Flood coolant has to reach the tool of a milling spindle from several points round its nose. This part shares it out. Distances run forward from the flange's front face, angles clockwise from the top, seen from the tool.
- Nose: 104 mm across, 18 mm long. Air vents in the cover ahead of it, from 20 to 24 mm, must stay open.
- Coolant at 6 bar leaves the flange's face through a 4 mm hole on a 109 mm circle at 73°.
- M4 threads in that face: 130 mm circle, at 90/180/270/355.5°.
- Sockets of other screws break the face between 124.5 and 145.5 mm diameter, and again from 155.5 mm. The outer ones must stay reachable.
- Four G1/8 outlets, facing forward and evenly spaced, take a nozzle or a plug.
- Chips and coolant all round.
- 300 a year.

One ring channel can feed all four outlets from the single hole in the flange. I cut it into the bore, 113 mm across, so that the nose forms its inner wall and the 4 mm hole opens fully into it.

The collar is turned from C45 and blackened. It is 18 mm long, flush with the nose, which leaves the vents free. At 150 mm across it clears the outer screw sockets.

The G1/8 ports sit on a 132 mm circle at 45, 135, 225 and 315°. A pocket 5 mm wide, milled from the bore, joins each to the channel, so there are no cross drillings to plug.

Two O-rings close the channel: one in the bore against the nose, one on the rear face. The face seal's recess ends at 119 mm, inside the sockets that break the flange's face at 124.5 mm.

The coolant lifts the collar with 0.6 x pi/4 x (119² - 104²) = 1.6 kN, which is 0.4 kN for each M4 screw.

The model, in build123d:

```python
"""Collar. Its z runs back from its own front face, so the flange's front face lies at z = 18; x points to the top."""

from dataclasses import dataclass
from math import dist, radians, tan
from build123d import *

EDGE = 0.4  # chamfer on turned edges
POINT = 140
G1_8 = (9.73, 0.907)
CAP = {2.5: (4.5, 2, 2.9, 5), 3: (5.5, 2.5, 3.4, 6), 4: (7, 3, 4.5, 7.5),  # ISO 4762: head, key, hole, counterbore
       5: (8.5, 4, 5.5, 9.5), 6: (10, 5, 6.6, 10.5), 8: (13, 6, 9, 14.5)}


def spaced(count, first=0):
    return [first + 360 * k / count for k in range(count)]


FLANGE_D = 190
NOSE_D, NOSE_L = 104, 18
LINK_D, LINK_W, LINK_REACH = 32, 5, 68.5  # disc-milled pockets from a bore to a passage
COLLAR_D, COLLAR_FACE, COLLAR_SLOPE = 150, 146, 13
COLLAR_CIRCLE, COLLAR_SCREWS = 130, [90, 180, 270, 355.5]
NOZZLE_CIRCLE, NOZZLE_ANGLES = 132, spaced(4, 45)
GALLERY_D, GALLERY_AT, COLLAR_SEAL_AT = 113, 9, 4  # flood coolant ring


def steps(z, *lengths):
    """Corners (diameter, z) of a turned face, from (diameter, to z) or, for a cone, (diameter, diameter, to z)."""
    corners = []
    for *diameters, end in lengths:
        corners += [p for p in [(diameters[0], z), (diameters[-1], end)] if p not in corners[-1:]]
        z = end
    return corners


@dataclass
class Section:
    """A turned piece. Grooves (outside) and recesses (inside) are (root diameter, from z, to z)."""
    outside: list
    inside: list
    grooves: list = ()
    recesses: list = ()
    edge: float = EDGE

    def outline(self):
        """Corners (radius, z), with the square outer corners chamfered."""
        corners, outline = [(d / 2, z) for d, z in self.outside + self.inside[::-1]], []
        for a, b, c in zip(corners[-1:] + corners, corners, corners[1:] + corners[:1]):
            turn = ((b[0] - a[0]) * (c[1] - b[1]) - (b[1] - a[1]) * (c[0] - b[0])) / dist(a, b) / dist(b, c)
            if self.edge and b[0] and turn > 0.95 and min(dist(a, b), dist(b, c)) > 1.5 * self.edge:
                outline += [tuple(v + (w - v) * self.edge / dist(b, p) for v, w in zip(b, p)) for p in (a, c)]
            else:
                outline.append(b)
        return outline


@dataclass
class Holes:
    """Like holes. Each place has its origin in the mouth and its z along the drill."""
    name: str
    places: list
    d: float = 0
    depth: float = 0
    counterbore: tuple = ()  # diameter, depth
    thread: tuple = ()  # diameter, pitch, depth
    reamed: bool = False
    point: float = POINT


def axial(circle, angles, z=0, way=1):
    return [Rot(0, 0, a) * Pos(circle / 2, 0, z) * Rot(0, 90 - 90 * way, 0) for a in angles]


def tapped(name, places, thread, depth, counterbore=()):
    d, pitch = thread
    return Holes(name, places, round(20 * (d - pitch)) / 20, round(depth + 2 * pitch, 1), counterbore, (d, pitch, depth))


def sunk(name, places, size, through):
    return Holes(name, places, CAP[size][2], through, (CAP[size][3], size + 0.5))


def spun(corners):
    with BuildPart() as part:
        with BuildSketch(Plane.XZ):
            Polygon(*corners, align=None)
        revolve(axis=Axis.Z)
    return part.part


def tube(outside, bore, start, end):
    return spun([(bore / 2, start), (outside / 2, start), (outside / 2, end), (bore / 2, end)])


def turn(section):
    add(spun(section.outline()))
    for root, start, end in section.grooves:
        add(tube(FLANGE_D, root, start, end), mode=Mode.SUBTRACT)
    for root, start, end in section.recesses:
        add(tube(root, 0, start, end), mode=Mode.SUBTRACT)


def drill(table):
    for holes in table:
        cuts = [tube(size[0], 0, 0, size[-1]) for size in (holes.counterbore, holes.thread) if size]
        if holes.d:
            r = holes.d / 2
            cuts.append(spun([(0, 0), (r, 0), (r, holes.depth), (0, holes.depth + r / tan(radians(holes.point / 2)))]))
        for cut in cuts:
            with Locations(*holes.places):
                add(cut, mode=Mode.SUBTRACT)


def link(pockets):
    for angle, z in pockets:
        with Locations(*axial(2 * LINK_REACH - LINK_D, [angle], z)):
            Cylinder(LINK_D / 2, LINK_W, mode=Mode.SUBTRACT)


COLLAR = Section(steps(0, (COLLAR_FACE, COLLAR_D, COLLAR_SLOPE), (COLLAR_D, NOSE_L)),
                 steps(0, (NOSE_D + 0.1, GALLERY_AT), (GALLERY_D, NOSE_L - 1.5), (GALLERY_D + 6, NOSE_L)),
                 recesses=[(NOSE_D + 3, COLLAR_SEAL_AT - 1.35, COLLAR_SEAL_AT + 1.35)])
COLLAR_LINKS = [(a, GALLERY_AT + 1 + LINK_W / 2) for a in NOZZLE_ANGLES]
COLLAR_HOLES = [tapped("Nozzle ports", axial(NOZZLE_CIRCLE, NOZZLE_ANGLES), G1_8, 10),
                sunk("Screw holes", axial(COLLAR_CIRCLE, COLLAR_SCREWS), 4, NOSE_L + 1)]

with BuildPart() as collar:
    turn(COLLAR)
    drill(COLLAR_HOLES)
    link(COLLAR_LINKS)

result = collar.part
```
